- Holds a gripper at right angles to a robot's tool flange.
- Both neighbours have ISO 9409-1-50-4-M6 faces: a 31.5 mm recess, four M6 threads and one 6 mm dowel on a 50 mm circle. The dowels stand 4 mm proud.
- Datum: the tool flange's face and axis. That face is 63 mm across; behind it the wrist is 75 mm across.
- The gripper is 75 mm across and weighs 1 kg. It grips 5 kg at 162 mm from its own face, in any attitude.
- Both sets of M6 cap screws must be reachable with a key.
- Coolant and handling.
- 200 a year.

An angle is already most of this part, so I saw it from extruded 6061-T6 and mill the faces and the inside of both legs. Each leg is 8 mm thick and 63 mm wide, with a round end that follows the flange.

The gripper's axis lies 48 mm from the tool flange and its face 58 mm from the flange axis. That leaves 27 mm between the flange screws' heads and the other leg for a key. With the gripper level, 5 kg acts 188 mm from the tool flange's rim: 9.2 N m over 672 mm³ is 14 MPa.

A 3 mm pilot on each face does the centring. The dowel therefore only sets the angle, in a radial slot 1 mm longer than wide. The slot is 5 mm deep and blind, so the dowel can't work its way through. The part is tumbled and anodised.

The model, in FreeCAD:

```python
"""Adapter. An angle between two ISO 9409-1-50-4-M6 faces, each with its pilot and a radial slot for the dowel. z = 0 lies on the tool flange."""

import math
import FreeCAD as App
import Part
from FreeCAD import Vector

CLEAR = {2: 2.4, 3: 3.4, 4: 4.5, 5: 5.5, 6: 6.6, 8: 9}
SLIP = 0.04
LEAD_IN = 0.5
DOWEL_SLOT = 1  # where a pilot or another dowel sets the place, a dowel only clocks: its slot is so much longer than wide
TOOL_D = 63
TOOL_PCD = 50
TOOL_PILOT = 31.5
TOOL_DOWEL = 6
ADAPTER_T, ADAPTER_REACH, ADAPTER_DROP, ADAPTER_PILOT, ADAPTER_DOWEL_L = 8, 48, 58, 3, 5


def bolt_circle(d, count, z=0, start=None):
    start = 180 / count if start is None else start
    angles = [math.radians(start + 360 * k / count) for k in range(count)]
    return [Vector(d / 2 * math.cos(a), d / 2 * math.sin(a), z) for a in angles]


def dowel_slot(d, x):
    """It lies along x, and holds the dowel by its flanks alone."""
    r = (d + SLIP) / 2
    x0, x1 = x - DOWEL_SLOT / 2, x + DOWEL_SLOT / 2
    return Part.Face(Part.Wire([
        Part.LineSegment(Vector(x0, -r, 0), Vector(x1, -r, 0)).toShape(),
        Part.Arc(Vector(x1, -r, 0), Vector(x1 + r, 0, 0), Vector(x1, r, 0)).toShape(),
        Part.LineSegment(Vector(x1, r, 0), Vector(x0, r, 0)).toShape(),
        Part.Arc(Vector(x0, r, 0), Vector(x0 - r, 0, 0), Vector(x0, -r, 0)).toShape(),
    ]))


GRIPPER_SEAT = App.Placement(Vector(-ADAPTER_DROP, 0, ADAPTER_REACH), App.Rotation(Vector(0, 1, 0), 90))
HALF_TURN = App.Placement(Vector(0, 0, 0), App.Rotation(Vector(0, 0, 1), 180))
ADAPTER_LEGS = ((App.Placement(), ADAPTER_DROP), (GRIPPER_SEAT * HALF_TURN, ADAPTER_REACH))


def adapter_leg(reach):
    """A leg's outline about the middle of its face; the heel lies at -x."""
    r = TOOL_D / 2
    return Part.Face(Part.Wire([
        Part.LineSegment(Vector(-reach, -r, 0), Vector(0, -r, 0)).toShape(),
        Part.Arc(Vector(0, -r, 0), Vector(r, 0, 0), Vector(0, r, 0)).toShape(),
        Part.LineSegment(Vector(0, r, 0), Vector(-reach, r, 0)).toShape(),
        Part.LineSegment(Vector(-reach, r, 0), Vector(-reach, -r, 0)).toShape(),
    ]))


pilot_r = (TOOL_PILOT - SLIP) / 2
legs = []
for face, reach in ADAPTER_LEGS:
    plate = adapter_leg(reach).extrude(Vector(0, 0, ADAPTER_T))
    lead_in = Part.makeCone(pilot_r - LEAD_IN, pilot_r, LEAD_IN, Vector(0, 0, -ADAPTER_PILOT))
    pilot = Part.makeCylinder(pilot_r, ADAPTER_PILOT - LEAD_IN, Vector(0, 0, LEAD_IN - ADAPTER_PILOT))
    leg = plate.multiFuse([pilot, lead_in])
    for place in bolt_circle(TOOL_PCD, 4):
        leg = leg.cut(Part.makeCylinder(CLEAR[6] / 2, ADAPTER_T, place))
    leg = leg.cut(dowel_slot(TOOL_DOWEL, TOOL_PCD / 2).extrude(Vector(0, 0, ADAPTER_DOWEL_L)))  # blind, so that the dowel is captive
    legs.append(leg.transformed(face.toMatrix()))

result = legs[0].fuse(legs[1]).removeSplitter()
Part.show(result)
```
